Wanted: the rigid internal gear of a 100:1 strain wave reducer, which is also its output flange. Zero is its seat on the bearing's inner ring.

Inside it runs a flexible gear with 200 hobbed teeth, module 0.3, 20°, from height -0.8 to 10.2. Its roots are at radius 31.17 and its tips at 31.67 when round. Two opposite lobes push it out by 0.30, and it draws in as much between them.

The inner ring has an Ø67 bore, 5 deep, to centre on, and its flat top takes a 68 × 1 O-ring. Four M3 cap screws hold the gear to it, midway between the host's sixteen M4 through bolts on Ø77. The host's flange lies on top, over an Ø85 h7 outside. Nothing may stand above that top face.

Torque reaches 278 N m. The gear must come off for service. We make 12,000 a year.

Two lobes call for two more teeth than the flexible gear has, so this one has 202. Tips at radius 31.60 overlap the lifted teeth by 0.37 mm and stand 0.13 over their roots; between the lobes the teeth pass 0.23 clear in the plane of full lift. Each tip is relieved by 0.05 over 0.09, so that loaded teeth enter without catching.

The ring is thick and hardly bends, so ductile iron serves. It is sand cast, turned and drilled. At this volume a broach pays, and it cuts all the spaces alike. The Ø66.99 spigot, 2.5 long, is ground afterwards, true to the teeth.

A body 10.5 high leaves 7 mm under the screw heads, which sink into counterbores 3.5 deep. The O-ring groove is 0.8 deep for a fifth of squeeze. Four M3 threads through the ring jack it off its seat.

The part in build123d (millimetres):

```python
"""Circular spline. The rigid internal gear; z = 0 is its seat on the inner ring."""

from math import acos, cos, degrees, pi, radians, sin, tan
from build123d import *

OUTPUT_D = 85                   # h7 pilot of the circular spline
OUTPUT_PCD = 77
OUTPUT_BOLTS = 16
OUTPUT_HOLE = 4.5               # ISO 273 clearance for M4
OUTPUT_MOUTH = 0.1
EDGE = 0.3                      # chamfer of outside edges
MOUTH = 0.2                     # chamfer of holes
SCREWS = 4
SCREW_D = 3
SCREW_HOLE = 3.4
SPLINE_SCREW_ANGLE = 180 / OUTPUT_BOLTS
JACK_ANGLE = SPLINE_SCREW_ANGLE + 180 / SCREWS
COUNTERBORE_D = 6
COUNTERBORE_DEPTH = 3.5
MODULE = 0.3
PRESSURE_ANGLE = 20
FLEX_TEETH = 200
RING_TEETH = FLEX_TEETH + 2
FLEX_SHIFT = 5.15               # of the flexible gear, in the plane of full lift; leaves 0.5 of wall under its roots
RING_SHIFT = 5.175              # closes the mesh at the lobes to under 20 arc seconds of backlash
HOB_DEPTH = 1.25 * MODULE
WAVE = MODULE                   # lift of the cam's lobes; the cam is made in seven grades, and this is the middle one
TOOTH_H = 0.5                   # stub teeth
TIP_GAP = 0.08                  # over the flexspline's tips
ROOT_GAP = 0.13                 # over its roots
TIP_RELIEF, TIP_RELIEF_H = 0.05, 0.09           # lets loaded teeth into mesh past the ring's tips, and keeps these off the hobbed root fillets
FLEX_ROOT_R = MODULE * (FLEX_TEETH / 2 + FLEX_SHIFT) - HOB_DEPTH
FLEX_TIP_R = FLEX_ROOT_R + TOOTH_H
RING_TIP_R = FLEX_ROOT_R + WAVE + ROOT_GAP
RING_ROOT_R = FLEX_TIP_R + WAVE + TIP_GAP
SPIGOT_PLAY = 0.01              # of the spigot in the inner ring's bore
PILOT_D = 67
SPLINE_GROOVE_W = 1.6
SPLINE_GROOVE_DEPTH = 0.8                       # 20% squeeze
SPLINE_H = 10.5
SPIGOT_H = 2.5
SPIGOT_D = PILOT_D - SPIGOT_PLAY
TOOTH_CHAMFER_D = 65


def polar(r, angle):
    return r * cos(radians(angle)), r * sin(radians(angle))


def circle_of(pcd, count, start=0):
    """Hole centres, evenly spaced."""
    return [polar(pcd / 2, start + 360 * k / count) for k in range(count)]


def on_face(z, points, under=False):
    """Places for holes that go down from a top face, or up from an underside."""
    return [Location((x, y, z), (180 if under else 0, 0, 0)) for x, y in points]


def ring_outline():
    """Corners of the circular spline's involute tooth spaces, with the relief at each tip; the first space lies on +X."""
    a = radians(PRESSURE_ANGLE)
    flank = []
    for r, relief in ((RING_TIP_R, TIP_RELIEF), (RING_TIP_R + TIP_RELIEF_H, 0), (RING_ROOT_R, 0)):
        b = acos(MODULE * RING_TEETH / 2 * cos(a) / r)
        flank.append((r, degrees((pi / 2 + 2 * RING_SHIFT * tan(a)) / RING_TEETH + tan(a) - a - tan(b) + b + relief / r)))
    space = [(r, -half) for r, half in flank] + flank[::-1]
    return [polar(r, 360 * k / RING_TEETH + half) for k in range(RING_TEETH) for r, half in space]


OUTPUT_HOLES = circle_of(OUTPUT_PCD, OUTPUT_BOLTS)
SPLINE_SCREWS = circle_of(OUTPUT_PCD, SCREWS, SPLINE_SCREW_ANGLE)
JACK_HOLES = circle_of(OUTPUT_PCD, SCREWS, JACK_ANGLE)

outside, spigot, mouth = OUTPUT_D / 2, SPIGOT_D / 2, TOOTH_CHAMFER_D / 2
bore = RING_TIP_R - TIP_GAP
with BuildPart() as spline:
    with BuildSketch(Plane.XZ):
        with BuildLine():
            Polyline((mouth, -SPIGOT_H), (spigot - EDGE, -SPIGOT_H), (spigot, EDGE - SPIGOT_H), (spigot, SPLINE_GROOVE_DEPTH),
                     (spigot + SPLINE_GROOVE_W, SPLINE_GROOVE_DEPTH), (spigot + SPLINE_GROOVE_W, 0), (outside - EDGE, 0), (outside, EDGE),
                     (outside, SPLINE_H - EDGE), (outside - EDGE, SPLINE_H), (mouth, SPLINE_H), (bore, SPLINE_H - mouth + bore),
                     (bore, mouth - bore - SPIGOT_H), close=True)
        make_face()
    revolve(axis=Axis.Z)
    with Locations(on_face(SPLINE_H, OUTPUT_HOLES)):
        CounterSinkHole(OUTPUT_HOLE / 2, OUTPUT_HOLE / 2 + OUTPUT_MOUTH, counter_sink_angle=90)
    with Locations(on_face(SPLINE_H, SPLINE_SCREWS)):
        CounterBoreHole(SCREW_HOLE / 2, COUNTERBORE_D / 2, COUNTERBORE_DEPTH)
    with Locations(on_face(SPLINE_H, JACK_HOLES)):
        CounterSinkHole(SCREW_D / 2, SCREW_D / 2 + MOUTH, counter_sink_angle=90)
    with BuildSketch(Plane.XY.offset(-SPIGOT_H)):
        Polygon(*ring_outline(), align=None)
    extrude(amount=SPLINE_H + SPIGOT_H, mode=Mode.SUBTRACT)

result = spline.part
```
